Outboard of a vehicle's main bumper cushion, a smaller soft piece must cover each end of the steel strip behind it and pass a push on to a safety switch; 800 are needed a year. The strip is 3 thick, bent to 878 radius on its outer face, spans heights 27 to 68 above the floor and runs 86 mm past the main cushion. On its face lies a ribbon switch 14 high and 4 thick, centred 50 above the floor, which ends 15 short of the strip's end and must stay unpressed at rest; contact comes at a creep of 0.1 m/s, and floors are uneven by up to 10 mm.

The ribbon needs a concentrated push, so solid foam against it would be a poor trigger. A rib 8 wide stands over the ribbon with 0.2 of air at rest. Chambers 14 deep above and below it let the foam give, so that a push on the face reaches the rib. Rib and chambers run the piece's whole length, to take a longer ribbon than the brief's. That one lies behind only 67 of the piece's 95 length: a push on the outer 28 finds no switch behind it, and may not stop the vehicle. So the strip's designer is asked to lengthen the strip by 7 at each end and the ribbon by 22, and both then end about 5 inside the piece's outer end. Only those last 5, and whatever length of the ribbon's sealed tip doesn't switch, are left without a live switch behind them.

The piece is 95 long on the arc and covers the lengthened strip's bare end by about 5. It stands 21 out, which leaves at least 6 of foam in front of the chambers. Its top runs back 5 over the strip's upper edge, so no steel edge is exposed on top, and its underside stays 25 above the floor.

Integral-skin polyurethane foam is poured in a shut mould and comes out with its own tough skin. The ends lean by 2° for release, and the long outer edges have 6 mm radii. One symmetrical shape serves all four corners.

CAD program (CadQuery, mm):

```python
"""Bumper end."""

import math
import cadquery as cq

GROUND = 25
BUMPER_R = 878
BUMPER_END_ANGLE = 6.2
BUMPER_END_SECTION = [(0, GROUND), (21, GROUND + 1), (20, 66), (10, 81), (-5, 82), (-5, 71), (0, 70)]
RIBBON_Z = 50
RIBBON_T = 4
RIB_W, CHAMBER_DEPTH, CHAMBER_H = 8, 14, 13  # a rib stands on the safety edge, between two chambers that let the foam give
RIBBON_HALF = [(-1, CHAMBER_H), (CHAMBER_DEPTH, CHAMBER_H - 1), (CHAMBER_DEPTH, RIB_W / 2 + 1.5), (RIBBON_T + 0.2, RIB_W / 2)]
RIBBON_GROOVE = [*[(out, RIBBON_Z - up) for out, up in RIBBON_HALF], *[(out, RIBBON_Z + up) for out, up in reversed(RIBBON_HALF)]]


def tan(degrees):
    return math.tan(math.radians(degrees))


def both_sides(half):
    """A closed outline from its right half."""
    return [*half, *[(-x, y) for x, y in reversed(half)]]


BUMPER_AXIS = (0, BUMPER_R, 0)  # the origin is on the floor, under the middle of the piece's back, which lies on the strip; the piece faces -y


def swept(section, angle, radius=0):
    """A section (out, z) run round the bumper's arc, angle to each side."""
    points = [(-BUMPER_R - out, z) for out, z in section]
    sketch = cq.Sketch().polygon([*points, points[0]])
    if radius:
        sketch = sketch.vertices().filter(lambda v: v.Center().x < -BUMPER_R - 1).fillet(radius).reset()
    return (
        cq.Workplane("YZ", origin=BUMPER_AXIS)
        .transformed(rotate=(0, -angle, 0))
        .placeSketch(sketch)
        .revolve(2 * angle, (0, 0, 0), (0, 1, 0))
    )


def bumper_body(section, angle):
    half = BUMPER_R * math.sin(math.radians(angle))
    heel = BUMPER_R * (1 - math.cos(math.radians(angle)))
    # the ends lean in by the mould's draft
    ends = (
        cq.Workplane("XY")
        .polyline(both_sides([(half - 80 * tan(2), heel - 80), (half + 20 * tan(2), heel + 20)]))
        .close()
        .extrude(100)
    )
    return swept(section, angle + 1, 6).intersect(ends).cut(swept(RIBBON_GROOVE, angle + 1))


def make_bumper_end():
    return bumper_body(BUMPER_END_SECTION, BUMPER_END_ANGLE / 2)


result = make_bumper_end()
```
